Above each propeller of an indoor quadcopter goes a guard against light touches. 240,000 are needed a year.

Datum: the rotor's axis, and the top face of the ring-shaped frame around the propeller (z 0, up positive), mm.

- Propeller: 60 across, highest point of the blades z -1.8, hub top z 1.
- Load: 2 N from a flat hand above, without reaching the blades.
- Airflow: cover no more than a tenth of the propeller's disc.
- Frame: three sockets, 120° apart, each 33.25 to 35.6 from the axis and 1.9 wide. Each has an outward step, to radius 36.05, that a catch can hook under at z -3.4, open below to z -5. The surrounding boss reaches from radius 32.7 to 36.9.
- Height: nothing above z 11.
- It must stay on in a crash, yet come off with a small screwdriver when a propeller is changed.
- No slides in the mould.

Thrust is scarce, so I use two rings and three ribs rather than a mesh. The outer ring lies just outside the blade tips. The inner ring and the ribs cover about 7.5% of the disc. The open centre is 38 mm across: this stops a flat hand, not a finger.

The rings lie on a shallow cone that peaks at z 7, with over 7 mm between inner ring and blades. Bars of 1.3 x 1.6 mm keep it light. I expect 3 to 4 N to bend them into the blades' plane, so the 2 N case needs a test.

PP suits the snaps. Each leg ends in a split peg with two 0.75 mm prongs. The outer one carries a square barb and bends 0.4 mm over 3.4 mm on the way in, a strain of about 4%. The plain prong bears on the socket and keeps the barb engaged when the dome flexes. A screwdriver from below frees it. The mould parts along the cone and down the legs.

The part in build123d (millimetres):

```python
"""Cage. Two rings and three ribs, cut from one dome. Each rib runs on into a leg with a split peg.
The plain prong bears on the socket, so the barbed one stays engaged however the dome bends; a screwdriver from below frees it.
Heights here are 29 more than in the brief: the frame's top face is at z 29."""

import math
from build123d import *

BAND_R = 33.1
DECK_Z = 29
LUG_ANGLE = 90
LUG_R = (32.7, 36.9)
LUG_Z = 24
PEG_R = (33.3, 35.55)
PEG_W = 1.8
PRONG_T = 0.75
BARB = 0.45
BARB_Z = 25.5
INNER_RING_R, INNER_RING_TOP, OUTER_RING_R, OUTER_RING_TOP = 20.3, 36, 31.7, 33.5
RING_W, RING_H, RIB_W, LEG_W, FOOT_W = 1.3, 1.6, 1.5, 5, 3


def block(x, y, z, taper=0, hanging=False):
    """A block between limits, drafted from its foot, or from its top if it hangs."""
    with BuildPart() as p:
        with BuildSketch(Plane.XY.offset(z[hanging])):
            with Locations((sum(x) / 2, sum(y) / 2)):
                Rectangle(abs(x[1] - x[0]), abs(y[1] - y[0]))
        extrude(amount=z[not hanging] - z[hanging], taper=taper)
    return p.part


def cage_top(r):
    """Height of the cone on which the cage's rings and ribs lie."""
    return INNER_RING_TOP + (OUTER_RING_TOP - INNER_RING_TOP) * (r - INNER_RING_R) / (OUTER_RING_R - INNER_RING_R)


inside, knee_r, tip_z = INNER_RING_R - RING_W - 1, OUTER_RING_R + 0.6, LUG_Z + 0.2
knee, heel, instep = (knee_r, cage_top(knee_r)), (knee_r - 0.6, cage_top(knee_r - 0.6) - RING_H), (PEG_R[0], DECK_Z)
slit = (PEG_R[0] + PRONG_T, PEG_R[1] - PRONG_T)
rib = [(INNER_RING_R - 0.5, RIB_W / 2), (OUTER_RING_R - 0.5, RIB_W / 2), (OUTER_RING_R - 0.5, LEG_W / 2), (PEG_R[1] - 0.2, FOOT_W / 2), (LUG_R[1], FOOT_W / 2)]
with BuildPart() as p:
    with BuildSketch(Plane.XZ):
        with BuildLine():
            Polyline(knee, (INNER_RING_R, INNER_RING_TOP), (inside, INNER_RING_TOP),
                     (inside, INNER_RING_TOP - RING_H), (INNER_RING_R, INNER_RING_TOP - RING_H), heel)
            RadiusArc(knee, (PEG_R[1], DECK_Z), 4.8)
            RadiusArc(heel, instep, 3.6)
            Polyline((PEG_R[1], DECK_Z), (PEG_R[1], BARB_Z), (PEG_R[1] + BARB, BARB_Z), (PEG_R[1] + BARB, BARB_Z - 0.3), (PEG_R[1] - 0.15, tip_z),
                     (slit[1] + 0.04, tip_z), (slit[1] - 0.04, DECK_Z - 0.1), (slit[0] + 0.04, DECK_Z - 0.1), (slit[0] - 0.04, tip_z),
                     (PEG_R[0] + 0.25, tip_z), (PEG_R[0] + 0.05, tip_z + 0.4), instep)
        make_face()
    revolve()
    with BuildSketch(Plane.XY.offset(LUG_Z)) as plan:
        for r in (OUTER_RING_R, INNER_RING_R):
            Circle(r)
            Circle(r - RING_W, mode=Mode.SUBTRACT)
        with PolarLocations(0, 3, LUG_ANGLE):
            Polygon(*[(r, -w) for r, w in rib], *rib[::-1], align=None)
        roots = [v for edge in plan.edges().filter_by(GeomType.LINE) for v in edge.vertices() if math.hypot(v.X, v.Y) < OUTER_RING_R + 0.1]
        fillet(roots, 1.8)
    extrude(amount=INNER_RING_TOP, mode=Mode.INTERSECT)
    with PolarLocations(0, 3, LUG_ANGLE):  # the peg is narrower than the foot, which stops on the lug
        for way in (-1, 1):
            add(block((BAND_R - 1, LUG_R[1] + 1), (way * (PEG_W / 2 - 0.05), way * LEG_W), (LUG_Z, DECK_Z), 0.6), mode=Mode.SUBTRACT)

result = p.part
```
